- Holds a small solar panel on a hinged arm, so that pupils can tilt it and take it off by hand.
- Measured from the hinge axis: the panel's back lies 23 mm above. It has two 3.2 mm holes at ±16.5 mm along the axis; its near edge is 9 mm behind them.
- M3 hexagon bolts, 5.5 mm across flats, come up through those holes and are tightened from above. No one can hold their heads.
- The arm's end is 9 mm wide with a 4 mm radius, on an M3 hexagon screw tightened from the other side.
- The arm swings from 6° off square toward the panel's near edge to 78° toward its far edge, then must stop.
- Socket nuts at ±37 mm need to stay free.
- The panel's weight gives up to 18 N·mm; outdoor sun.
- 20,000 a year.

Two jobs meet here: a flat seat for the panel and a fork for the arm. One ASA moulding does both. Plain ABS yellows and turns brittle in outdoor sun; ASA keeps its colour and toughness there far longer. It shrinks in the mould about as much as ABS and is about as stiff, so the shape needs no allowance for it. It costs more per kilogram, but the part weighs only 5.5 g.

The seat is 45 by 16.6 mm and 1.3 mm thick. That covers both bolts, stays inside the panel's edge and ends well short of the socket nuts. A 10 mm skirt stiffens it, cut open between the cheeks. It ends 13 mm above the hinge axis and the arm's end reaches 4 mm above it, so the arm swings 9 mm clear.

The cheeks are 2.5 mm thick at the hinge and stand 9.1 mm apart, so the screw has under 0.1 mm to close before it grips. Ribs inside the fork end the swing at 6° and 78°.

Every hexagon is held by the plastic. The hinge screw's head sits in a pocket 5.7 mm across flats and 1.2 mm deep, and each panel bolt's head lies between two ribs 5.7 mm apart. Two slides pull the hinge hole and the pocket.

The part in CadQuery (millimetres):

```python
"""Bracket, moulded in ASA for outdoor sun. About the panel's hinge, with the panel's seat on top."""

import math
import cadquery as cq

SIDES = (-1, 1)  # right, left
DRAFT = 1
RIB_DRAFT = 0.6
RIB = 1.2
M3_HOLE = 3.2
LEAD_IN = 0.3
WALL = 1.3
ARM_W = 9
ARM_D = 8
ARM_LEAN = -30
HEAD_W = 15
CHEEK_T = 2.5
CHEEK_R = 5
STOP_H, EYE_PLAY = 2.6, 0.3  # ribs that end the swing
CRADLE_W, CRADLE_PLAY, FORK_LEAD_IN = 6.4, 0.1, 0.5  # the eye lies in a cradle while its screw goes in
HEAD_POCKET = (5.7, 1.2)  # across flats, deep; in the left cheek, it keeps the screw from turning
PITCH_SWING = (-36, 48)
BRACKET_H, BRACKET_X, BRACKET_Y, BRACKET_SKIRT = 23, 8.3, 22.5, 10
M3_FLATS = 5.5
CHEEK_Y = ARM_W / 2 + CHEEK_T
KNOB_Y = 16.5


def lean(height, angle=DRAFT):
    """How far a drafted wall moves over a height."""
    return height * math.tan(math.radians(angle))


def polar(radius, angle):
    return radius * math.cos(math.radians(angle)), radius * math.sin(math.radians(angle))


def fork(width, root, swing):
    """Two cheeks for an eye of the arm, about the hinge; they reach to -z, and their ribs stop the arm at both ends of its swing, and a cradle carries the eye."""
    half, eye = width / 2, ARM_D / 2 + EYE_PLAY
    low, high = lean(root, RIB_DRAFT), lean(half, RIB_DRAFT)

    def prism(points):
        return cq.Workplane("XZ", origin=(0, width, 0)).polyline(points).close().extrude(2 * width)

    outline = (
        prism([(half + low, -root), (half - high, half), (-half + high, half), (-half - low, -root)])
        .edges("|Y and >Z")
        .fillet(CHEEK_R)
    )

    def slabs(inner, outer):
        return (
            cq.Workplane("YZ", origin=(-width, 0, 0))
            .polyline([
                (inner - low, -root),
                (outer + low, -root),
                (outer - high, half),
                (inner + high + FORK_LEAD_IN, half),
                (inner + lean(half - FORK_LEAD_IN, RIB_DRAFT), half - FORK_LEAD_IN),
            ])
            .close()
            .extrude(2 * width)
            .mirror("XZ", union=True)
            .intersect(outline)
        )

    stops = (
        slabs(ARM_W / 2 - STOP_H, ARM_W / 2 + 1)
        .cut(prism([(side * (eye + lean(z, RIB_DRAFT)), z) for side, z in ((-1, -2 * root), (1, -2 * root), (1, root), (-1, root))]))
        .cut(prism([(0, 0)] + [polar(2 * width, 90 - a) for a in reversed(swing)]))
    )
    for angle in swing:
        arm = (
            cq.Workplane("XZ", origin=(0, width, 0))
            .rect(ARM_D, 2 * width, centered=(True, False))
            .extrude(2 * width)
            .rotate((0, 0, 0), (0, 1, 0), angle)
        )
        stops = stops.cut(arm)

    # the eye's seat runs out along the arm at the low end of its swing
    eye_d = ARM_D + 2 * CRADLE_PLAY
    eye_room = (
        cq.Workplane("XZ", origin=(0, width, 0))
        .center(*polar(width, 90 - swing[0]))
        .slot2D(2 * width + eye_d, eye_d, 90 - swing[0])
        .extrude(2 * width)
    )
    cradle = prism([(side * (CRADLE_W / 2 + lean(z, RIB_DRAFT)), -z) for side, z in ((-1, root), (1, root), (1, 0), (-1, 0))]).cut(eye_room)
    rest = (
        cq.Workplane("XY", origin=(0, 0, -root))
        .rect(2 * width, RIB + 0.2)
        .extrude(root, taper=RIB_DRAFT)
        .intersect(cradle)
    )

    floor = CHEEK_Y - HEAD_POCKET[1]
    hole = cq.Workplane("XZ", origin=(0, 1.5 * ARM_W, 0)).circle(M3_HOLE / 2).extrude(3 * ARM_W)
    pocket = (
        cq.Workplane(cq.Plane(origin=(0, floor, 0), xDir=(1, 0, 0), normal=(0, 1, 0)))
        .polygon(6, HEAD_POCKET[0] / math.cos(math.radians(30)))
        .extrude(CHEEK_T)
    )
    lead_in = cq.Solid.makeCone(
        M3_HOLE / 2, M3_HOLE / 2 + LEAD_IN, LEAD_IN,
        pnt=cq.Vector(0, floor - LEAD_IN, 0), dir=cq.Vector(0, 1, 0),
    )
    return (
        slabs(ARM_W / 2 + lean(ARM_D / 2, RIB_DRAFT), CHEEK_Y)
        .union(stops)
        .cut(hole)
        .cut(pocket)
        .cut(cq.Workplane(obj=lead_in))
        .union(rest)
    )


under = BRACKET_H - WALL
seat = cq.Plane(origin=(0, 0, BRACKET_H), xDir=(1, 0, 0), normal=(0, 0, -1))
ceiling = cq.Plane(origin=(0, 0, under), xDir=(1, 0, 0), normal=(0, 0, -1))

skirt = cq.Sketch().rect(2 * BRACKET_X, 2 * BRACKET_Y).vertices().fillet(3)
pockets = (
    cq.Sketch()
    .push([(0, side * (BRACKET_Y - WALL + CHEEK_Y) / 2) for side in SIDES])
    .rect(2 * (BRACKET_X - WALL), BRACKET_Y - WALL - CHEEK_Y)
    .reset()
    .vertices()
    .fillet(1.2)
)

bracket = (
    cq.Workplane(seat)
    .placeSketch(skirt)
    .extrude(BRACKET_SKIRT, taper=DRAFT)
    .cut(cq.Workplane(ceiling).placeSketch(pockets).extrude(BRACKET_SKIRT, taper=-RIB_DRAFT))
    .cut(cq.Workplane(ceiling).rect(2 * HEAD_W, ARM_W + 1).extrude(BRACKET_SKIRT, taper=-RIB_DRAFT))
)
bracket = bracket.union(
    fork(HEAD_W, under + 0.5, [ARM_LEAN - pitch for pitch in reversed(PITCH_SWING)])
    .rotate((0, 0, 0), (0, 1, 0), 180)
)

# two ribs keep each bolt's head from turning
bracket = bracket.union(
    cq.Workplane(ceiling)
    .pushPoints([(0, side * KNOB_Y + k * (M3_FLATS + 0.2 + RIB) / 2) for side in SIDES for k in SIDES])
    .rect(HEAD_W, RIB)
    .extrude(2.4)
)
bracket = bracket.cut(
    cq.Workplane(seat)
    .pushPoints([(0, side * KNOB_Y) for side in SIDES])
    .circle(M3_HOLE / 2)
    .extrude(WALL)
)

result = bracket
```
